A winch drum runs free on its shaft until this part couples the two. It turns with the shaft and slides along it.

Distances are from the drum's end face:
- Drum: three arc slots, 12.5 mm wide and 16 mm deep, on a 100 mm circle, 120 degrees apart.
- Shaft: 55 mm diameter, with a 72 mm collar up to 1.5 mm. Two opposite keys, 16 mm wide, stand 4 mm proud from 3 to 66 mm.
- A fork that doesn't turn, 10 mm thick with an 80.6 mm hole, moves the part both ways. Coupled, it lies from 27.8 to 37.8 mm.
- A fixed plate at 72 mm.

It moves 18 mm to release, pushed in with 300 N and drawn out with 580 N. Worst torque is 1,484 N m, at about 60 rpm. Open to rain. 12 a year.

At 1,484 N m the keys carry 54 kN at the shaft's surface. One key would see over 330 MPa on its flank; two bring it to about 167 MPa, which quenched and tempered 42CrMo4 bears without bruising, so the sleeve still slides once the load is off.

The sleeve is turned: a flange 125 mm across and 26 mm thick, then an 80 mm hub, 50 mm long in all. Drawn out by 18 mm it stops 2.5 mm short of the fixed plate.

Three holes of 11.97 mm on the 100 mm circle take hardened 12 mm dowels, pressed in to stand out 16 mm. They reach 14.5 mm into the slots and clear the drum by 3.5 mm when drawn. Each carries 9.9 kN, or 87 MPa in shear. That load acts 8.75 mm out from the flange and bends the dowel with about 510 MPa, which hardened steel bears.

With a friction of 0.1, pins and keys hold the sleeve in against the 580 N only above about 100 N m. A lighter load on the rope can be let go, and so can a heavier one as soon as its pull slackens, so every load must be set down before the drum is freed.

The fork runs on the hub between the flange and a circlip, whose groove leaves it 0.3 mm of play on each side. The keyways are broached, the dowel holes reamed, and the piece is left bare and greased.

CAD program (CadQuery, mm):

```python
"""Dog sleeve. z = 0 is the drum's middle; the drum's end face lies at z = 85. Drawn out along its keys, it frees the drum; at full torque the friction of pins and keys is more than the fork pulls, under a light load it isn't."""

import cadquery as cq

EDGE = 1  # lead-in chamfer
CLIP_GROOVE = 76.5
CLIP_SLOT = 2.65
KEY = {25: (8, 7, 4), 45: (14, 9, 5.5), 55: (16, 10, 6)}  # DIN 6885: width, height, depth in the shaft
DRUM_W = 150
DRUM_FLANGE_T = 10
DRUM_Y = DRUM_W / 2 + DRUM_FLANGE_T
DRUM_BUSH, DRUM_BOSS, DRUM_RECESS = (60, 65, 30, 75, 2.5), (80, 5), (77, 6)  # the drum turns on its bushes only in free spool
DRUM_ENDS = (-DRUM_Y - DRUM_BOSS[1], DRUM_Y - DRUM_RECESS[1])  # where the bushes' flanges lie
DOG_SEAT = 55
SHAFT_COLLAR = (72, 5)
DOG_FROM = DRUM_ENDS[1] + DRUM_BUSH[4] + SHAFT_COLLAR[1]
DOG_D = 125
DOG_T = 26
DOG_L = 50
DOG_HUB = 80
DOG_CIRCLE = 100
DOG_ANGLES = (30, 150, 270)
DOG_PIN_D = 12
DOG_PIN_HOLE = DOG_PIN_D - 0.03
FORK_T = 10
FORK_PLAY = 0.3
FORK_Y = DOG_FROM + DOG_T + FORK_PLAY
DOG_GROOVE = (CLIP_GROOVE, FORK_Y + FORK_T + FORK_PLAY, CLIP_SLOT)


def groove(d, start, width):
    return cq.Workplane("XY").workplane(offset=start).circle(d).circle(d / 2).extrude(width)


def keyway_depth(d):
    """From the axis to the floor of a hub's keyway."""
    return d / 2 + KEY[d][1] - KEY[d][2] + 0.3


# flange, hub and bore
sleeve = (
    cq.Workplane("XY", origin=(0, 0, DOG_FROM))
    .circle(DOG_D / 2)
    .extrude(DOG_T)
    .faces(">Z")
    .edges()
    .chamfer(EDGE)
    .faces(">Z")
    .workplane()
    .circle(DOG_HUB / 2)
    .extrude(DOG_L - DOG_T)
    .faces(">Z")
    .workplane()
    .hole(DOG_SEAT + 0.06)
    .faces("<Z or >Z")
    .edges()
    .chamfer(EDGE)
)

# clip groove and the two keyways
sleeve = sleeve.cut(groove(*DOG_GROOVE))
sleeve = sleeve.cut(cq.Workplane("XY").box(2 * keyway_depth(DOG_SEAT), KEY[DOG_SEAT][0] + 0.1, 1000))

# pin holes through the flange
pins = (
    cq.Workplane("XY", origin=(0, 0, DOG_FROM))
    .polarArray(DOG_CIRCLE / 2, DOG_ANGLES[0], 360, len(DOG_ANGLES))
    .circle(DOG_PIN_HOLE / 2)
    .extrude(DOG_T)
)
result = sleeve.cut(pins)
```
